Each pole of a 400 V fuse disconnector has three live copper contacts. This part carries one of them on an earthed steel plate, indoors in a closed cabinet.

- The contact's seat is 42 mm above the plate.
- Contacts have a rib underneath, 2 mm deep with 45° flanks, 14.5 mm wide at the top and 10.5 mm at the bottom. It reaches up to 19 mm from the part's middle, either way along the pole.
- A live M5 screw, 6 mm from the middle along the pole, enters from the plate side. Its head is 9.5 mm across and 3.7 mm high.
- The plate has two M6 threads 50 mm apart across the pole. Their screw heads and washers are 6 mm high and earthed.
- Live and earthed metal: at least 8 mm apart through air, 10 mm along surfaces.
- A terminal bolt twists the contact with 12 Nm; a welded blade pulls it outward with 580 N or, at a hinge 13 mm from the middle and 37 mm above the seat, with 600 N along the pole and 460 N outward.
- Room: 70 mm across the pole, 44 mm along it.
- 36,000 a year.

The part must hold live copper 42 mm off an earthed plate and resist twisting and pulling. It is compression-moulded in BMC, which insulates and is stiff; 36,000 a year pay for the mould.

The live screw head sits in a well 34 mm deep, open toward the plate, so it ends 30 mm from the plate. The well leaves a 6 mm floor under the contact and 6 mm side walls.

Two ears, 20 mm high, take the M6 screws. The hinge's pull loads each with (600 x 79 + 460 x 33) / 20 / 2 = 1.6 kN. The earthed heads end 26 mm up, 16 mm below the contact's seat.

The groove on top has the rib's 45° flanks with 0.1 mm of play on each side, and they take the terminal bolt's torque. It runs the full length, so one moulding suits every contact.

Four pockets, 9 mm square and 14 mm deep, core out the ears, which would otherwise cure slowly as solid lumps. Block and well both taper by 1° for release, which keeps the walls between them even.

The part in build123d (millimetres):

```python
"""Insulator."""

from build123d import *

M5_HOLE = 5.5
ROW_HOLE = 7
BLOCK_W, BLOCK_L, BLOCK_H, BLOCK_WALL = 34, 40, 42, 6
EAR_SPAN, EAR_H, EAR_CORNER, EAR_HOLES = 66, 20, 4, 50
EAR_POCKET, EAR_POCKET_D, EAR_POCKETS = 9, 14, (47, 22)
STUD_Y = 6
KEY_W = 10.5
KEY_H = 2
DRAFT, BORE_DRAFT = 1, 0.6
PLAY = 0.2

with BuildPart() as insulator:
    with BuildSketch():
        RectangleRounded(EAR_SPAN, BLOCK_L, EAR_CORNER)
    extrude(amount=EAR_H, taper=DRAFT)
    with BuildSketch():
        Rectangle(BLOCK_W, BLOCK_L)
    extrude(amount=BLOCK_H, taper=DRAFT)
    # A deep well keeps the live screw head away from the plate
    with BuildSketch():
        RectangleRounded(BLOCK_W - 2 * BLOCK_WALL, BLOCK_L - 2 * BLOCK_WALL, EAR_CORNER)
    extrude(amount=BLOCK_H - KEY_H - BLOCK_WALL, taper=DRAFT, mode=Mode.SUBTRACT)
    with BuildSketch():
        with GridLocations(*EAR_POCKETS, 2, 2):
            RectangleRounded(EAR_POCKET, EAR_POCKET, EAR_CORNER / 2)
    extrude(amount=EAR_POCKET_D, taper=DRAFT, mode=Mode.SUBTRACT)
    with BuildSketch():
        with GridLocations(EAR_HOLES, 0, 2, 1):
            Circle(ROW_HOLE / 2)
    extrude(amount=EAR_H, taper=BORE_DRAFT, mode=Mode.SUBTRACT)
    with Locations((0, STUD_Y)):
        Hole(M5_HOLE / 2)
    with BuildSketch(Plane.XZ):
        with Locations((0, BLOCK_H - KEY_H / 2)):
            Trapezoid(KEY_W + PLAY + 2 * KEY_H, KEY_H, 45, rotation=180)
    extrude(amount=BLOCK_L / 2, both=True, mode=Mode.SUBTRACT)

result = insulator.part
```
